Please design the air nozzle under our engraving laser. It also holds the protective window, which users must be able to change by unscrewing the nozzle.

Datum: the laser's lower face, on the beam axis.

- Above the face: an M14 x 1 thread 7.5 deep, then a 13 mm bore up to 12.7.
- The window, 12.7 in diameter and 1 thick, must sit with its lower face at 10.5. That squeezes an O-ring above it from 1.5 to 1.2.
- Air at up to 0.3 bar, 30 l/min, enters the bore from the side at 8 above the face. It should leave round the beam.
- The light is 7.5 wide at 14.5 above the face and narrows evenly to a focus 30.5 below it. Nothing may touch it.
- Keep at least 10 between nozzle and focus.

It gets smoke and spatter. One per laser, 1,500 a year.

Thread, window seat and outlet all share the beam's axis, so the nozzle is turned, from 6061.

A shoulder, 16 in diameter, stops against the laser's face. The neck ends 10.5 above it, so the O-ring's squeeze comes from the part and not from the user's hand. The neck is 11 in diameter, which leaves a 1 mm ring of space for the air. Two cross-drilled 2.5 holes give four ports into the inside.

The inside follows the light: 9, then 5, then 3 at the tip. The nozzle reaches 18 below the face, 12.5 from the focus, and there the light is 7.5 x 12.5 / 45 = 2.1 wide. Through the 3 mm outlet, 30 l/min makes about 70 m/s.

A groove behind the thread lets the shoulder seat fully. Outside, the lower end tapers to 4.6, which keeps the cut in view.

A smooth 16 mm barrel would give sooty fingers no hold, though users must unscrew it to change the window. So it has a straight knurl of 1 mm pitch from 2 to 10 below the face, done on the same lathe: 50 grooves, 0.4 deep. The shoulder above it stays plain and seats flat.

The model, in CadQuery:

```python
"""Nozzle."""

import cadquery as cq

NOZZLE_THREAD = 14
NOZZLE_SCREWED = 6
NOZZLE_D, NOZZLE_BARREL, NOZZLE_LEN, NOZZLE_TIP, NOZZLE_BORE, ORIFICE, NOZZLE_RELIEF = 16, 11, 18, 4.6, 9, 3, (12.4, 2)
NECK_D, NECK_PORT, THROAT, AIR_Z = 11, 2.5, (5, 15), 8
WINDOW_Z = 10.5
KNURL_GROOVES, KNURL_DEPTH, KNURL_Z = 50, 0.4, (-10, -2)  # straight, 1 mm pitch: sooty fingers must unscrew the barrel
DRILL_POINT = 0.3  # length of a drill's cone per diameter

NOZZLE_PROFILE = [(NOZZLE_TIP / 2, -NOZZLE_LEN), (NOZZLE_D / 2 - 1, -NOZZLE_BARREL), (NOZZLE_D / 2, -NOZZLE_BARREL), (NOZZLE_D / 2, 0), (NOZZLE_RELIEF[0] / 2, 0),
                  (NOZZLE_RELIEF[0] / 2, NOZZLE_RELIEF[1]), (NOZZLE_THREAD / 2, NOZZLE_RELIEF[1]), (NOZZLE_THREAD / 2, NOZZLE_SCREWED - 0.7),
                  (NOZZLE_THREAD / 2 - 0.7, NOZZLE_SCREWED), (NECK_D / 2, NOZZLE_SCREWED), (NECK_D / 2, WINDOW_Z)]

# the stepped bore, from the window down to the orifice
BORE_PROFILE = [
    (NOZZLE_BORE / 2, WINDOW_Z),
    (NOZZLE_BORE / 2, -NOZZLE_BARREL),
    (THROAT[0] / 2, -NOZZLE_BARREL - DRILL_POINT * (NOZZLE_BORE - THROAT[0])),
    (THROAT[0] / 2, -THROAT[1]),
    (ORIFICE / 2, -THROAT[1] - DRILL_POINT * (THROAT[0] - ORIFICE)),
    (ORIFICE / 2, -NOZZLE_LEN),
]

nozzle = (
    cq.Workplane("XZ")
    .polyline(NOZZLE_PROFILE + BORE_PROFILE)
    .close()
    .revolve(360, (0, 0, 0), (0, 1, 0))
)

# air ports, across the neck both ways
for plane in ("YZ", "XZ"):
    port = cq.Workplane(plane, origin=(0, 0, AIR_Z)).circle(NECK_PORT / 2).extrude(NECK_D, both=True)
    nozzle = nozzle.cut(port)

knurl = (
    cq.Workplane("XY", origin=(0, 0, KNURL_Z[0]))
    .polarArray(NOZZLE_D / 2, 0, 360, KNURL_GROOVES)
    .polygon(4, 2 * KNURL_DEPTH)
    .extrude(KNURL_Z[1] - KNURL_Z[0])
)

result = nozzle.cut(knurl)
```
